- Joins a servo motor's shaft to the thin disc of its holding brake. The disc must slide along it freely but turn with it.
- Datum: a shaft shoulder of 19.7 mm diameter, against which the hub sits.
- Shaft seat: 16.96 mm diameter, with a 5 × 5 × 12 mm key centred at 6.5 that stands 2 mm out. A circlip closes the seat at 13.
- Disc: stainless steel, 1.2 mm thick, its middle at 6.65. It shifts by a few tenths as the linings wear. Its bore will be cut to suit the hub, and it is put on from the circlip's end.
- An armature with a 30 mm bore surrounds the hub and must pass over it.
- Torque: up to 15 N m either way, if the motor is driven against the closed brake.
- Dry, up to 130 °C; 6,000 a year.

The disc is only 1.2 mm thick, so the torque must be spread over many teeth. 22 teeth of module 1.25 give a tip diameter of 28.75 mm, which just passes the armature's 30 mm bore. 15 N m is 1,090 N at the pitch circle, on 22 flanks of 1.2 × 1.25 mm: 33 MPa if all bear, and about 100 if a third do.

Teeth, bore and keyway all run straight through, so the hub is pressed and sintered in steel with no cutting. The teeth are 0.15 mm thinner than nominal, which lets the disc slide.

At the key, 15 / 0.0085 = 1,765 N bears on 2 × 7 mm, or 126 MPa. About 1.8 mm of metal is left between the keyway's corners and the tooth roots.

The hub fills the 13 mm seat, so the disc rides near its middle. The bore has a lead-in at the shoulder's end, the teeth at the other, where the disc goes on.

CAD program (CadQuery, mm):

```python
"""Brake hub."""

import math
import cadquery as cq

LEAD_IN = 0.5
HUB_SEAT_D = 17
KEY_W = 5
KEY_HUB_DEPTH = 2.3
HUB_L = 13
HUB_MODULE = 1.25
HUB_TEETH = 22
HUB_BACKLASH = 0.15
HUB_LEAD_IN = 0.8


def polar(radius, angle):
    return radius * math.cos(math.radians(angle)), radius * math.sin(math.radians(angle))


def lean(length, draft):
    return length * math.tan(math.radians(draft))


def half_section(*points):
    """A section of (radius, z) points, to be revolved about Z."""
    return cq.Workplane("XZ").polyline(points).close()


def spline_outline(thicker, outside, root):
    """Straight-flanked teeth of 30 degrees on the hub's pitch circle, as a list of corners."""
    pitch, points = HUB_MODULE * HUB_TEETH / 2, []
    half = lambda r: math.degrees((math.pi * HUB_MODULE / 4 + thicker / 2 - lean(r - pitch, 30)) / r)
    for k in range(HUB_TEETH):
        points += [polar(r, k * 360 / HUB_TEETH + way * half(r)) for r, way in ((root, -1), (outside, -1), (outside, 1), (root, 1))]
    return points


HUB_PITCH_R = HUB_MODULE * HUB_TEETH / 2
HUB_TIP_R, HUB_ROOT_R = HUB_PITCH_R + 0.5 * HUB_MODULE, HUB_PITCH_R - 0.7 * HUB_MODULE
HUB_OUTLINE = spline_outline(-HUB_BACKLASH, HUB_TIP_R, HUB_ROOT_R)


def hub_bore():
    key_h = HUB_SEAT_D / 2 + KEY_HUB_DEPTH
    keyway = cq.Workplane("XY").center(0, key_h / 2).rect(KEY_W + 0.02, key_h).extrude(HUB_L)
    return cq.Workplane("XY").circle(HUB_SEAT_D / 2).extrude(HUB_L).union(keyway)


bore_lead_in = half_section(
    (0, 0), (HUB_SEAT_D / 2 + LEAD_IN, 0), (HUB_SEAT_D / 2 - 1, LEAD_IN + 1), (0, LEAD_IN + 1)
).revolve(360, (0, 0), (0, 1))

tooth_lead_in = half_section(
    (HUB_TIP_R - 0.3 - HUB_LEAD_IN, HUB_L),
    (HUB_TIP_R - 0.3, HUB_L - HUB_LEAD_IN),
    (HUB_TIP_R + 1, HUB_L - HUB_LEAD_IN),
    (HUB_TIP_R + 1, HUB_L),
).revolve(360, (0, 0), (0, 1))

hub = (
    cq.Workplane("XY")
    .polyline(HUB_OUTLINE)
    .close()
    .extrude(HUB_L)
    .cut(hub_bore())
    .cut(bore_lead_in)
    .cut(tooth_lead_in)  # leads the disc on
)

result = hub
```
